Please design the piece of a robot arm to which tools bolt. Datum: the tool face, positive towards the arm.

The face follows ISO 9409-1-50-4-M6: 63 mm spigot, 31.5 mm recess, four M6 on a 50 mm circle, one 6 mm dowel. At 37 mm it meets the arm's neck, which has a 56 mm pilot 2.5 mm long, eight M3 threads on a 62 mm circle from 22.5° and a 3 mm dowel 31.5 mm out at 31.5°.

A circuit board, 54 mm across, reaches 15 mm into this piece; leave room for lead loops. Lamps on it shine outwards. A soft ring lies round the joint and needs a 70 mm seat, 6 mm long. Two opposite M12 push buttons sit 21.5 mm back, an M8 socket between them.

The tool weighs 5 kg, centred 100 mm out; torque reaches 40 N·m. Splashes and dust. 600 a year.

The piece is a cup: a solid face towards the tool and a 56 mm bore, 22 mm deep, that fits the neck's pilot and clears board and loops. It is turned from 6061-T6, its windows and holes are milled, and it is then tumbled and anodised.

At the M6 threads the floor is 15 mm thick. With 10 mm of thread they stay blind, so tool screws can't let water in. The body is 74 mm across, which gives a 9 mm wall. Buttons and socket lie sunk in it and still find 5.5 to 7.5 mm of thread.

Near the neck it steps down to 70 mm for the soft ring. Eight windows, 8 mm wide, open this rim between the screws. The eight M3 screws enter from the tool face, their heads sunk 12 mm. Their holes come out inside the soft ring and would let water into the cup, so the heads are bedded in sealant as the screws go in, and afresh each time the cup is opened. At 40 N·m each carries 40 / 0.031 / 8 = 161 N.

The model, in build123d:

```python
"""Tool flange. The tool face lies at z = -44, and z rises towards the arm."""

from collections import namedtuple
from math import cos, radians, sin, tan
from types import SimpleNamespace as Size
from build123d import *

TOOL_LENGTH = 100
PITCH = {2: 0.4, 2.5: 0.45, 3: 0.5, 4: 0.7, 5: 0.8, 6: 1, 8: 1.25, 10: 1.5}
CLEAR = {2: 2.4, 2.5: 2.9, 3: 3.4, 4: 4.5, 5: 5.5, 6: 6.6, 8: 9}
COUNTERBORE = {2.5: 5, 3: 6, 4: 8, 5: 9, 6: 11}
DRILL_POINT = 140
SMALL = Size(
    name="Small", d=82, mouth=56, length=101, branch=45.5, ring_bore=65, cap_screws=4, cap_circle=72,
    wall=3.5, mouth_bore=77, rib=45, rib_top=50, pilot=62,
    rib_screw=(3, 10), rib_screws=4, rib_circle=68, rib_start=22.5, rib_dowel=157.5,
    neck=73, neck_bore=62, neck_length=13, neck_screw=(3, 10), neck_screw_at=8, lip=3,
    flange=2, pocket=34, web=3, collar=69, relief=36, cam_seal=(22, 28, 4),  # output flange
    gear_size=14, gear=15, spline=50, teeth=36.6, cam=35, race=22, race_d=54, rim=34.5, gear_end=39, gear_d=70,
    spline_screw=(3, 16), spline_starts=(0,), spline_circle=44, spline_seat=11, gear_screw=(3, 20), gear_screws=8, gear_circle=64, gear_seat=24,
    nose=26, nose_d=32, seal=(19, 27, 4), bearing_name="6704", bearing=(20, 27, 4), front=33, wave_strip=(1, 0.3), waves=3,
    stator_d=50, stator_bore=32, stack=45, stack_end=53, coil=4, coil_recess=0, rotor_bore=24, shaft_bore=12,
    plate=60, brake=65, plate_circle=56, brake_d=44, brake_end=76, brake_seat=18, brake_circle=40, brake_screw=(2, 16), snap_ring=(19.2, 22.7, 1.2),
    code_d=26, reader_d=38, tube=11, tube_bore=8, tube_bearing_name="6700", tube_bearing=(10, 15, 4), window=27, pad=8, cans=[(23.5, 4.5)],
    leg_screw=(2.5, 12), board_circle=54, board_hole=16, motor_at=25.5, lead_x=(-10.5, 4), phase_d=1.2,
    power_d=1.6, lay=2, drop=32.5, loop_x=dict(Bus=33, Power=41), loop_wide=15, loop_high=dict(Bus=(11, 23), Power=(13, 26)),  # harness
    gear_mean=14, gear_peak=36, torque=0.27, motor="0.9 Nm peak, 0.08 Nm/A", peak=28, holding="6 W, 0.4 Nm",
    grams=dict(flexspline=50, spline=45, cam=40, outer=150, inner=125, stator=75, rotor=20, brake=68, disc=15, code=6, reader=5))
NECK_START = 22.5
DOWEL = (3, 6)
TOOL_FACE = SMALL.mouth - TOOL_LENGTH
TOOL_RING, LIGHT_END, TOOL_D, TOOL_STEP = -7, -13, 74, 6
TOOL_BORE = 56
TOOL_FLOOR = -29
TOOL_POSTS = 70
LIGHT_SLOT = 8
TOOL_DOWEL_ANGLE = 31.5
FLANGE_D, FLANGE_CIRCLE, FLANGE_RECESS, FLANGE_DOWEL = 63, 50, 31.5, (6, 12)  # ISO 9409-1-50-4-M6
TOOL_CIRCLE, TOOL_SEAT, BUTTON_Z, BUTTON_SEAT, TOOL_SOCKET_ANGLE = 62, -32, -22.5, 35.5, 270
BUTTONS = [(0, BUTTON_SEAT), (180, BUTTON_SEAT - 2)]  # the store button lies sunk, clear of the hand that holds the lead button
UP, DOWN, LOW = (0, 0, 1), (0, 0, -1), (Align.CENTER, Align.CENTER, Align.MIN)
Hole = namedtuple("Hole", "at way d depth kind through head sink pitch", defaults=("drill", True, (0, 0), 0, 0))


def polar(radius, angle, z=0):
    return Vector(radius * cos(radians(angle)), radius * sin(radians(angle)), z)


def angles(count, start=0):
    return [start + 360 * k / count for k in range(count)]


def circle_of(diameter, count, start=0, z=0):
    return [polar(diameter / 2, a, z) for a in angles(count, start)]


def frame(origin, z, x=None):
    return Location(Plane(origin=origin, z_dir=z, x_dir=x))


def tapped(at, way, d, depth, through=False, head=(0, 0), pitch=None):
    return Hole(Vector(at), Vector(way), d, depth, "tap", through, head, 0, pitch or PITCH[d])


def reamed(at, way, d, depth, through=False):
    return Hole(Vector(at), Vector(way), d, depth, "ream", through)


def passing(at, way, screw, depth, sunk=0):
    return Hole(Vector(at), Vector(way), CLEAR[screw], depth - sunk, head=(COUNTERBORE[screw], sunk) if sunk else (0, 0))


def pilot_drill(hole):
    """Diameter and depth of the drill that goes before a tap or reamer."""
    less, more = {"drill": (0, 0), "tap": (hole.pitch, 2 * hole.pitch), "ream": (0.2, 0.6)}[hole.kind]
    return hole.d - less, hole.head[1] + hole.depth + (0 if hole.through else more)


def bore(holes):
    """Takes the holes out of the part that is being built."""
    cutters = []
    for hole in holes:
        r, end, (core, deep) = hole.d / 2, hole.head[1] + hole.depth, pilot_drill(hole)
        mouth = [(r, -1)]
        if hole.sink:
            mouth = [(hole.sink / 2 + 1, -1), (r, hole.sink / 2 - r)]
        elif hole.head[1]:
            mouth = [(hole.head[0] / 2, -2.5), (hole.head[0] / 2, hole.head[1]), (r, hole.head[1])]
        end += 2 * hole.pitch * hole.through  # the tap runs out
        floor = [(0, end)] if hole.through else [(core / 2, end), (core / 2, deep), (0, deep + core / 2 / tan(radians(DRILL_POINT / 2)))]
        section = Face(Wire.make_polygon([(x, 0, z) for x, z in [(0, mouth[0][1]), *mouth, (r, end), *floor]]))
        cutters.append(frame(hole.at, hole.way) * Solid.revolve(section, 360, Axis.Z))
    add(cutters, mode=Mode.SUBTRACT)


def contour(corners):
    """A closed outline as lines (two points) and arcs (three). A corner's third number is its chamfer or, if negative, its radius."""
    pieces = []
    for before, here, after in zip(corners[-1:] + corners[:-1], corners, corners[1:] + corners[:1]):
        p, size = Vector(here[:2]), here[2] if len(here) > 2 else 0
        a, b = (Vector(before[:2]) - p).normalized(), (Vector(after[:2]) - p).normalized()
        half = radians(a.get_angle(b) / 2)
        if size < 0:
            pieces.append([p - a * size / tan(half), p - (a + b).normalized() * size * (1 / sin(half) - 1), p - b * size / tan(half)])
        else:
            pieces.append([p + a * size, p + b * size] if size else [p])
    return [run for one, two in zip(pieces, pieces[1:] + pieces[:1]) for run in (one, [one[-1], two[0]]) if (run[0] - run[-1]).length > 1e-6]


def outline(corners, plane=Plane.XY):
    with BuildSketch(plane, mode=Mode.PRIVATE) as sketch:
        with BuildLine():
            for run in contour(corners):
                Line(*run) if len(run) == 2 else ThreePointArc(*run)
        make_face()
    return sketch.sketch


def half_section(outside, inside=None):
    """Corners (radius, z) of a round piece, from its outside and its bore as (diameter, z), each with z rising."""
    inside = inside or [(0, outside[0][1]), (0, outside[-1][1])]
    return [(d / 2, *rest) for d, *rest in outside + inside[::-1]]


def turn(outside, inside=None, mode=Mode.ADD):
    revolve(outline(half_section(outside, inside), Plane.XZ), Axis.Z, mode=mode)


def tool_dowel_point():
    return polar((TOOL_BORE + TOOL_POSTS) / 4, TOOL_DOWEL_ANGLE, TOOL_RING)


def tool_flange_section():
    step = TOOL_FACE + TOOL_STEP
    return ([(FLANGE_D, TOOL_FACE, 0.5), (FLANGE_D, step), (TOOL_D, step, 0.8), (TOOL_D, LIGHT_END), (TOOL_POSTS, LIGHT_END), (TOOL_POSTS, TOOL_RING, 0.4)],
            [(FLANGE_RECESS, TOOL_FACE, 0.5), (FLANGE_RECESS, step), (0, step), (0, TOOL_FLOOR), (TOOL_BORE, TOOL_FLOOR), (TOOL_BORE, TOOL_RING, 0.3)])


def tool_flange_holes():
    wall = BUTTON_SEAT - TOOL_BORE / 2 + 1
    # The M3 screws' holes come out inside the soft ring; their heads are bedded in sealant, which isn't drawn
    return dict(screws=[passing(p, UP, 3, TOOL_RING - TOOL_FACE, TOOL_SEAT - TOOL_FACE) for p in circle_of(TOOL_CIRCLE, 8, NECK_START, TOOL_FACE)],
                tool=[tapped(p, UP, 6, 10) for p in circle_of(FLANGE_CIRCLE, 4, 45, TOOL_FACE)],
                dowel=[reamed(polar(FLANGE_CIRCLE / 2, 90, TOOL_FACE), UP, FLANGE_DOWEL[0], 7)],
                clock=[reamed(tool_dowel_point(), DOWN, DOWEL[0], DOWEL[1] / 2 + 0.5)],
                buttons=[tapped(polar(TOOL_D / 2, a, BUTTON_Z), polar(-1, a), 12, wall, True, (16, TOOL_D / 2 - seat), 0.75) for a, seat in BUTTONS],
                socket=[tapped(polar(TOOL_D / 2, TOOL_SOCKET_ANGLE, BUTTON_Z), polar(-1, TOOL_SOCKET_ANGLE), 8, wall, True, (13, TOOL_D / 2 - BUTTON_SEAT), 1)])


def every(holes):
    return [hole for some in holes.values() for hole in some]


with BuildPart() as part:
    turn(*tool_flange_section())
    with Locations((0, 0, LIGHT_END + 1)), PolarLocations(TOOL_CIRCLE / 2, 8):  # windows between lamps and light ring
        Box(16, LIGHT_SLOT, 10, align=LOW, mode=Mode.SUBTRACT)
    bore(every(tool_flange_holes()))

result = part.part
```
